Corners take most of the knocks on a warehouse robot that works among racks and carts, so each of its four has a guard that fitters can replace alone: 800 a year plus spares. The body above has corners of 110 mm outer radius, and the guard continues that surface from 25 to 186 mm above the floor. Measured from the corner's centre, the frame has M4 threads 23 mm back along the side and 17 mm back along the end, at 38 and 173 mm up. The flat panels beside it reach up to 28 mm under its edges.

A painted guard would look shabby after the first scrapes, so I use brushed 304, which has no coating to lose. At 1.2 mm it stands only slightly proud of the panels it overlaps.

The sheet is laser cut and rolled to a 110 mm outer radius, with a flat leg of 33 mm on the side and 31 mm on the end. The legs cover the panels' edges and hold the four holes, 5.5 mm wide, so the M4 screws still find their threads if the welded frame or the rolling is slightly off.

The threads lie 67.5 mm above and below the guard's mid-height. I keep the piece symmetric about that height: turned over, it fits the opposite hand. One spare then serves all four corners.

The model, in CadQuery:

```python
"""Corner guard. Drawn about the corner's centre at half height; top and bottom are alike, so it serves all four corners."""

import cadquery as cq

LENGTH, WIDTH, CORNER_R = 950, 650, 110
SKIRT_Z = 25
SKIRT_TOP = 186
GUARD_T = 1.2
GUARD_X, GUARD_Y = 332, 184  # where a corner guard ends on the side and on the front
COVER_HOLE = 5.5  # for the M4 screws of panels and covers, with room for welding and heat
SKIRT_SCREW_Z = (38, 173)
GUARD_SCREW_X = 342
GUARD_SCREW_Y = 198
CORNER = (LENGTH / 2 - CORNER_R, WIDTH / 2 - CORNER_R)

leg, middle = CORNER[0] - GUARD_X, (SKIRT_Z + SKIRT_TOP) / 2
inner = CORNER_R - GUARD_T
guard = (
    cq.Workplane("XY")
    .moveTo(CORNER_R, GUARD_Y - CORNER[1])
    .lineTo(CORNER_R, 0)
    .tangentArcPoint((0, CORNER_R), relative=False)
    .lineTo(-leg, CORNER_R)
    .lineTo(-leg, inner)
    .lineTo(0, inner)
    .tangentArcPoint((inner, 0), relative=False)
    .lineTo(inner, GUARD_Y - CORNER[1])
    .close()
    .extrude(middle - SKIRT_Z, both=True)
)
guard = (
    guard.copyWorkplane(cq.Workplane("ZX", origin=(0, CORNER_R, 0)))
    .pushPoints([(z - middle, GUARD_SCREW_X - CORNER[0]) for z in SKIRT_SCREW_Z])
    .hole(COVER_HOLE, GUARD_T)
)
guard = (
    guard.copyWorkplane(cq.Workplane("YZ", origin=(CORNER_R, 0, 0)))
    .pushPoints([(GUARD_SCREW_Y - CORNER[1], z - middle) for z in SKIRT_SCREW_Z])
    .hole(COVER_HOLE, GUARD_T)
)

result = guard
```
